Connect a hollow reducer's output to a robot forearm. Heights are along the common axis from the output face.

- Reducer: output 76 mm in diameter, standing 4 mm proud of its fixed case. Twelve M4 threads, 8 mm deep, on a 60 mm circle.
- Support bearing: 90 mm bore, from 7 to 20 mm. It must not be clamped endways.
- Fixed housing: its front face is at 21 mm, with a 115 mm opening.
- Forearm: seats at 35 mm on a 126 mm face, with a 75.96 mm spigot 3 mm long. Eight 6.6 mm holes on a 110 mm circle at 60, 80, 100, 120, 240, 260, 280 and 300°; a 6 mm dowel at 0°.
- Cable sleeve: pressed in from the front, 30.08 mm over 18 mm, with a 50 × 3 mm collar kept under the spigot.
- Loads: 98 N m peak twist, about 105 N m static bending.
- A 3 mm gauge hole is needed on the rim at 90°.
- 400 a year, indoors.

Every interface but the small holes is round and must run true, so the hub is turned from 6061 bar, then drilled and anodised.

A 3 mm collar centres it on the reducer's output and stays 1 mm off the fixed case. The 89.98 mm journal slides into the bearing. Its shoulder starts at 20.5 mm, which leaves the bearing 0.5 mm of end float. The 12 mm flange begins at 23 mm, 2 mm clear of the housing.

Twelve M4 screws sit in deep counterbores with 14 mm of metal under their heads. At 6 kN each and friction of 0.15 they hold 12 × 6,000 × 0.15 × 0.030 = 324 N m, above the 98 N m peak.

The front recess is 3.3 mm deep, so the forearm seats on the flange before its spigot touches bottom. A further step takes the sleeve's collar, and the bore is 30 mm for the press fit. This step is 6.3 mm deep from the front face, its floor at 28.7 mm, which leaves 0.3 mm over the collar too. At 6 mm, just the 3 mm spigot and the 3 mm collar, a collar slightly too thick would hold the forearm off the flange.

The model, in OpenSCAD:

```openscad
// Forearm hub.

$fn = 96;
eps = 0.01;

ZERO_HOLE = 3;  // two holes line up across each joint at its zero and take the pins of a gauge
CLEAR_4 = 4.5;  // clearance hole of an M4 screw

// thin section ball bearing at the mouth
MOUTH_BEARING_BORE = 90;
MOUTH_BEARING_WIDTH = 13;

HOLLOW_FACE = 21;
HOLLOW_OUTPUT = 76;
HOLLOW_OUTPUT_PCD = 60;
MOUTH_X = 212;
SEAT_4_X = 170;
MOUTH_SEAT = MOUTH_BEARING_WIDTH + 1;
HUB_FACE = 226;
HUB_FLANGE = 12;
HUB_OD = 126;
HUB_PCD = 110;
HUB_PILOT = 76;
HUB_PILOT_DEPTH = 3;
HUB_SCREWS = [60, 80, 100, 120, 240, 260, 280, 300];
SLEEVE_COLLAR = 50;
SLEEVE_COLLAR_HEIGHT = 3;
SLEEVE_SEAT = 30;
BEARING_FLOAT = 0.5;
BEARING_PLAY = 0.02;
PRESS = 0.02;  // interference of the dowel in its hole

HUB_LENGTH = HUB_FACE - SEAT_4_X - HOLLOW_FACE;
HUB_COLLAR = 3;
HUB_RECESS = HUB_LENGTH - HUB_PILOT_DEPTH - 0.3;
HUB_SLEEVE_SEAT = HUB_RECESS - SLEEVE_COLLAR_HEIGHT;  // the sleeve's collar ends level with the recess, clear of the spigot
HUB_BORE = SLEEVE_SEAT;
HUB_SCREW_SEAT = 14;
HUB_SHOULDER = 96;
HUB_SHOULDER_AT = MOUTH_X - MOUTH_SEAT + MOUTH_BEARING_WIDTH + BEARING_FLOAT - SEAT_4_X - HOLLOW_FACE;
EDGE = 0.5;  // chamfer on turned pieces

function evenly(count, start = 0) = [for (k = [0 : count - 1]) start + 360 * k / count];

module around(pcd, angles, z = 0)
    for (a = angles)
        rotate([0, 0, a]) translate([pcd / 2, 0, z]) children();

// A hole with its mouth at the origin, going down along -z.
module hole(d, depth)
    translate([0, 0, -depth]) cylinder(d = d, h = depth + eps);

module hub_profile() {
    flange = HUB_LENGTH - HUB_FLANGE;
    journal = (MOUTH_BEARING_BORE - BEARING_PLAY) / 2;
    c = EDGE;
    polygon([
        [HUB_BORE / 2, 0],
        [HOLLOW_OUTPUT / 2, 0],
        [HOLLOW_OUTPUT / 2, c - HUB_COLLAR],
        [HOLLOW_OUTPUT / 2 + c, -HUB_COLLAR],
        [journal - c, -HUB_COLLAR],
        [journal, c - HUB_COLLAR],
        [journal, HUB_SHOULDER_AT],
        [HUB_SHOULDER / 2, HUB_SHOULDER_AT],
        [HUB_SHOULDER / 2, flange],
        [HUB_OD / 2 - c, flange],
        [HUB_OD / 2, flange + c],
        [HUB_OD / 2, HUB_LENGTH - c],
        [HUB_OD / 2 - c, HUB_LENGTH],
        [HUB_PILOT / 2 + c, HUB_LENGTH],
        [HUB_PILOT / 2, HUB_LENGTH - c],
        [HUB_PILOT / 2, HUB_RECESS],
        [SLEEVE_COLLAR / 2 + 0.2, HUB_RECESS],
        [SLEEVE_COLLAR / 2 + 0.2, HUB_SLEEVE_SEAT],
        [HUB_BORE / 2 + c, HUB_SLEEVE_SEAT],
        [HUB_BORE / 2, HUB_SLEEVE_SEAT - c]
    ]);
}

module hub() {
    difference() {
        rotate_extrude($fn = 192) hub_profile();

        // counterbores and clearance holes of the screws into the hollow output
        around(HOLLOW_OUTPUT_PCD, evenly(12), HUB_RECESS)
            hole(8, HUB_RECESS - HUB_SCREW_SEAT);
        around(HOLLOW_OUTPUT_PCD, evenly(12), HUB_SCREW_SEAT)
            hole(CLEAR_4, HUB_SCREW_SEAT + eps);

        // M6 threads through the flange
        around(HUB_PCD, HUB_SCREWS, HUB_LENGTH)
            hole(6, HUB_FLANGE + eps);

        // reamed dowel hole, with its drilled run-out below
        around(HUB_PCD, [0], HUB_LENGTH) {
            hole(6 - PRESS, 7);
            hole(5.8, 9);
        }

        // zero hole in the rim
        translate([0, HUB_OD / 2, HUB_LENGTH - HUB_FLANGE / 2])
            rotate([-90, 0, 0]) hole(ZERO_HOLE, ZERO_HOLE);
    }
}

hub();
```
